Two clear shields on a wet bench stand in a track and lean back 19° against a rail on the visor above them. The rail needs a surface that catches their top edges whenever the visor is lowered.
- Datum: front face and lower edge of the rail's polypropylene back board.
- With the visor down, the shields' rear top edges should rest about 13 mm in front of the board and 10.6 mm above its lower edge.
- With the visor up, the tops sag back by 2 to 7 mm. The rail descends in an arc, still about 4 mm forward as its lower edge reaches them; it must pass behind them and bring them forward again without a hand.
- The shields slide sideways by 358 mm along this surface. Each weighs about 8 N.
- Blocks close the rail at both ends, 1190 mm apart. A spacer in its middle leaves a passage 20 mm deep and 18 mm high, from the lower edge up, shared with the shields.
- Splashes of hydrofluoric acid occur.
- Quantity: 40 a year.

The shields must be caught while they sag and then pushed forward, which a wedge does by itself. The strip is 18 mm high, 2 mm thick at its foot and 20 mm at its top, so its front is a 45° bevel.

Sagging by 7 mm, a shield's top is still about 6 mm from the board's final place, but the rail's arc takes some 4 mm of that. The foot is therefore only 2 mm thick and just passes behind the top, which is to be tested. The bevel then leads it forward as the visor comes down. At 10.6 mm up, the strip is 12.6 mm thick, so the shields come to rest within 1 mm of the place asked for.

The section just fits the passage under the rail's middle spacer, so one unbroken length of 1190 mm runs from end to end and the shields meet no joint as they slide.

It is PP, for the acid and for welding to the back board. The section is constant, so the strip is ripped from sheet with the saw tilted and cut to length.

CAD program (FreeCAD, mm):

```python
"""Shield strip."""

import FreeCAD as App
import Part
from FreeCAD import Vector

T = 12  # white PP sheet
PANE_T = 6
VISOR_HEM = (168, 1243)
RAIL_Y, RAIL_X, RAIL_Z = VISOR_HEM[0] - PANE_T / 2, 615, (VISOR_HEM[1], 1292)
RAIL_FRONT = ((1, RAIL_X), (112, 120), RAIL_Z)
RAIL_END = ((RAIL_X - 20, RAIL_X), (RAIL_FRONT[1][1], RAIL_Y - T), RAIL_Z)
RAIL_REBATE = (20, 12)
SHIELD_STRIP = (2, RAIL_REBATE[0], 18)  # foot, top and height; the shields' top edges lean on its bevel

foot, top, high = SHIELD_STRIP
x = RAIL_END[0][0]
outline = Part.makePolygon([
    Vector(-x, 0, 0),
    Vector(-x, 0, high),
    Vector(-x, -top, high),
    Vector(-x, -foot, 0),
    Vector(-x, 0, 0),
])
part = Part.Face(outline).extrude(Vector(2 * x, 0, 0))

result = part
Part.show(result)
```
